Requirements for the rotating member of a hydraulic spindle brake, 300 a year:

- It is clamped at its centre between two flat faces of 84 mm diameter, by ten M8 screws. These and two 8 mm dowels stand at 30° pitch on a 70 mm circle.
- A 56 mm passage through the clamped stack must stay open.
- Near the rim, a fixed land and a piston face each cover 190 to 202 mm diameter. With the brake off they are 1.2 mm apart, and the disc must turn between them without touching.
- With the brake on, the piston pushes the rim 0.2 mm sideways onto the land and squeezes it with up to 57 kN.
- The centre does not move along the axis.
- It passes 690 N m from rim to centre.
- The room around it is 205 mm in diameter. It may be oily.

The disc must be limp along the axis and stiff in rotation, which calls for a thin flat sheet. Spring steel 0.8 mm thick leaves 0.2 mm on each side of the rim. It is laser cut from hardened strip, so no later heat treatment can warp it.

A radial strip from the 84 mm clamp to the rim, bent 0.2 mm, sees about 3 × 206,000 × 0.8 × 0.2 / 53² = 35 MPa. Torque gives about 78 MPa of shear at the clamp's edge.

Two staggered rings of eighteen holes, 10 mm on a 124 mm circle and 14 mm on 154 mm, soften the middle so that the rim can lie flat. The webs between neighbouring holes in a ring are over 11 mm wide.

The outside is 203 mm, 1 mm clear all round. Holes of 8.4 mm pass the screws and dowels loosely, because the clamped faces carry the torque and no cut edge has to fit.

CAD program (OpenSCAD, mm):

```openscad
// Brake disc. Turns with the spindle; the relief holes let its rim lie flat against the fixed land.

$fn = 96;

THROUGH_HOLE = 56;
DISC_D = 203;
DISC_T = 0.8;
DISC_HOLE = 8.4;
RELIEF_HOLES = 18;
RELIEF_RINGS = [[124, 10, 0], [154, 14, 10]];  // circle, hole, first angle
HUB_HOLES = 12;
HUB_PCD = 70;

module hole_ring(pcd, d, count, start = 0) {
    for (i = [0 : count - 1])
        rotate(start + i * 360 / count)
            translate([pcd / 2, 0])
                circle(d = d);
}

linear_extrude(height = DISC_T)
    difference() {
        circle(d = DISC_D, $fn = 360);
        circle(d = THROUGH_HOLE, $fn = 180);
        hole_ring(HUB_PCD, DISC_HOLE, HUB_HOLES);
        for (ring = RELIEF_RINGS)
            hole_ring(ring[0], ring[1], RELIEF_HOLES, ring[2]);
    }
```
